- 100,000 a year are needed, at a factory cost of €0.25.
- The part is a suction cup for light goods on a robot's gripper, with a lip 18 mm across.
- It must hold 0.12 kg from a level face, with a safety factor of 4, at 60 kPa below atmosphere.
- It gives way by 2 mm in height and follows a face slanted by 5°.
- Heights are measured down from the holder's flat face, which is 9–10 mm across. A hollow M3 screw runs down the axis: shoulder 4.2 mm across to 4 mm, head 6 mm across from 4 to 7 mm, passage 1.5 mm.
- Nothing may reach below 13 mm or beyond a 22 mm circle.
- Card and foil must not block the passage.
- Work may be oily; 5 to 60 °C.

At this size the walls are the problem: they must fold easily, yet fill in the mould. I keep the waist wall at 0.8 mm and the lip's land at 0.6 mm, and accept a travel of 2.4 mm.

The load asks for 4.7 N, a 10.0 mm circle at 60 kPa. The waist opens to 10.8 mm and gives 5.5 N.

Compression-moulded nitrile suits oily work and the low price. The core is 14 mm across inside the fold, so the waist of the warm cup stretches by 29% to come off it.

A boss 8.8 mm across clears the waist by 1.0 mm all round. Four channels of 1.5 × 1.2 mm cross its face. They total 7.2 mm² against the passage's 1.8, so foil lying on the supports leaves the air a way out.

The web is 4.5 mm thick, 0.5 mm more than the shoulder's length, and that difference seals the 11 mm top on the holder. The whole cup is 11 mm high.

The model, in FreeCAD:

```python
"""Small cup. It stands on its lip, with z upward from the lip's plane; the holder's flat face, from which the brief measures down, is at z = 11."""

import FreeCAD as App
import Part
from FreeCAD import Vector
from math import radians, sin, tan


class SMALL:
    height = 11
    neck_d = 13
    top_d = 11
    chamfer_h = 0.5
    root_z = 6.2
    root_r = 0.5
    ridge_d = 17.5
    ridge_z = 2.9
    band_h = 0.7
    crown_r = 0.5
    under_r = 0.3
    lip_d = 18
    lip_edge = 0.5
    lip_land = 0.6
    lip_angle = 35
    lip_taper = 1
    groove_r = 0.3
    wall = 0.8
    fold_d = 14
    fold_r = 0.7
    floor_r = 0.4
    ledge_d = 12
    roof_z = 5.2
    roof_r = 0.5
    bore_d = 3.8
    # Screw thread: ISO metric M3, with a passage of 1.5, tightened to 0.3 N m
    shoulder_d = 4.2
    shoulder_l = 4
    head_d = 6  # 3 high, so 1.6 behind the supports
    seat_r = 0.3
    stroke = 2.4
    supports = 4
    support_d = 8.8
    support_r = 0.3
    channel_w = 1.5
    channel_h = 1.2


ROOF_ANGLE = 30  # from the ledge up to the roof
SQUEEZE = 0.5  # the web round the bore is this much thicker than the shoulder is long: 11% of the web
HEAD_PLAY = 0.4  # the seat is this much wider than the screw's head
LEAD_IN = 0.2  # the bore's chamfer begins this far outside the shoulder


def inward(point, angle, z):
    """The point (r, z) at that height on a cone that rises inward from the given point at that angle."""
    return point[0] - (z - point[1]) / tan(radians(angle)), z


def corners(cup):
    """The corners (r, z) of the section before they are rounded: from the fold's floor round the lip, up the outside and back."""
    land = (cup.lip_d / 2 - cup.lip_land, 0)
    edge = (cup.lip_d / 2, cup.lip_edge)
    floor_z = cup.ridge_z + cup.wall
    ledge = (cup.ledge_d / 2, floor_z + cup.floor_r + cup.fold_r)
    return {
        "fold floor": (cup.fold_d / 2 - cup.floor_r, floor_z),
        "waist": inward(land, cup.lip_angle - cup.lip_taper, floor_z),
        "land": land,
        "tip": (cup.lip_d / 2, 0),
        "edge": edge,
        "groove": inward(edge, cup.lip_angle, cup.ridge_z),
        "under": (cup.ridge_d / 2, cup.ridge_z),
        "crown": (cup.ridge_d / 2, cup.ridge_z + cup.band_h),
        "root": (cup.neck_d / 2, cup.root_z),
        "chamfer": (cup.neck_d / 2, cup.height - cup.chamfer_h),
        "top": (cup.top_d / 2, cup.height),
        "top centre": (0, cup.height),
        "roof centre": (0, cup.roof_z),
        "roof": inward(ledge, ROOF_ANGLE, cup.roof_z),
        "ledge": ledge,
        "fold ceiling": (cup.fold_d / 2 - cup.fold_r, ledge[1]),
    }


def rounded(at, radii):
    """The edges of the open line through the corners, with an arc at each corner that has a radius."""
    names = list(at)
    points = [Vector(r, 0, z) for r, z in at.values()]
    edges = []
    start = points[0]
    for i in range(1, len(points) - 1):
        corner = points[i]
        end = leave = corner
        radius = radii.get(names[i], 0)
        if radius:
            back = (points[i - 1] - corner).normalize()
            ahead = (points[i + 1] - corner).normalize()
            half = back.getAngle(ahead) / 2
            end = corner + back * (radius / tan(half))
            leave = corner + ahead * (radius / tan(half))
            middle = corner + (back + ahead).normalize() * (radius / sin(half) - radius)
        edges.append(Part.LineSegment(start, end).toShape())
        if radius:
            edges.append(Part.Arc(end, middle, leave).toShape())
        start = leave
    edges.append(Part.LineSegment(start, points[-1]).toShape())
    return edges


def rim(part, d, z):
    """The circular edge of that diameter at that height."""
    return [e for e in part.Edges if isinstance(e.Curve, Part.Circle)
            and abs(2 * e.Curve.Radius - d) + abs(e.Curve.Center.z - z) < 0.01]


cup = SMALL

at = corners(cup)
radii = {"waist": cup.groove_r + cup.wall, "groove": cup.groove_r, "under": cup.under_r, "crown": cup.crown_r,
         "root": cup.root_r, "roof": cup.roof_r, "ledge": cup.roof_r}
seat_d = cup.head_d + HEAD_PLAY
seat_z = cup.height - cup.shoulder_l - SQUEEZE

# Neck, bellows and lip; the wall bends at the neck's root, the ridge and the waist
ceiling = Vector(at["fold ceiling"][0], 0, at["fold ceiling"][1])
floor = Vector(at["fold floor"][0], 0, at["fold floor"][1])
fold = Vector(cup.fold_d / 2, 0, floor.z + cup.floor_r)
s = sin(radians(45))
upper = Part.Arc(ceiling, Vector(ceiling.x + cup.fold_r * s, 0, fold.z + cup.fold_r * s), fold).toShape()
lower = Part.Arc(fold, Vector(floor.x + cup.floor_r * s, 0, fold.z - cup.floor_r * s), floor).toShape()
section = Part.Face(Part.Wire(rounded(at, radii) + [upper, lower]))
body = section.revolve(Vector(0, 0, 0), Vector(0, 0, 1), 360)

# Support boss under the roof, which passes through the waist and meets the work
boss = Part.makeCylinder(cup.support_d / 2, cup.roof_z - cup.stroke, Vector(0, 0, cup.stroke))
body = body.fuse(boss).removeSplitter()
body = body.makeFillet(cup.support_r, rim(body, cup.support_d, cup.stroke) + rim(body, cup.support_d, cup.roof_z))

# Vacuum port
body = body.cut(Part.makeCylinder(cup.bore_d / 2, cup.height))

# Seat for the screw's head, with a lead-in for its shoulder
body = body.cut(Part.makeCylinder(seat_d / 2, seat_z - cup.stroke, Vector(0, 0, cup.stroke)))
body = body.makeFillet(cup.seat_r, rim(body, seat_d, seat_z) + rim(body, seat_d, cup.stroke))
body = body.makeChamfer((cup.shoulder_d - cup.bore_d) / 2 + LEAD_IN, rim(body, cup.bore_d, seat_z))

# Channels part the boss's face into supports, and let the air by when the work lies on them
channel_l = (cup.support_d - seat_d) / 2 + cup.channel_w / 2
channel = Part.makeBox(channel_l, cup.channel_w, cup.channel_h,
                       Vector((seat_d + cup.support_d) / 4 - channel_l / 2, -cup.channel_w / 2, cup.stroke))
for i in range(cup.supports):
    body = body.cut(channel.rotated(Vector(0, 0, 0), Vector(0, 0, 1), i * 360 / cup.supports))

result = body.removeSplitter()
Part.show(result)
```
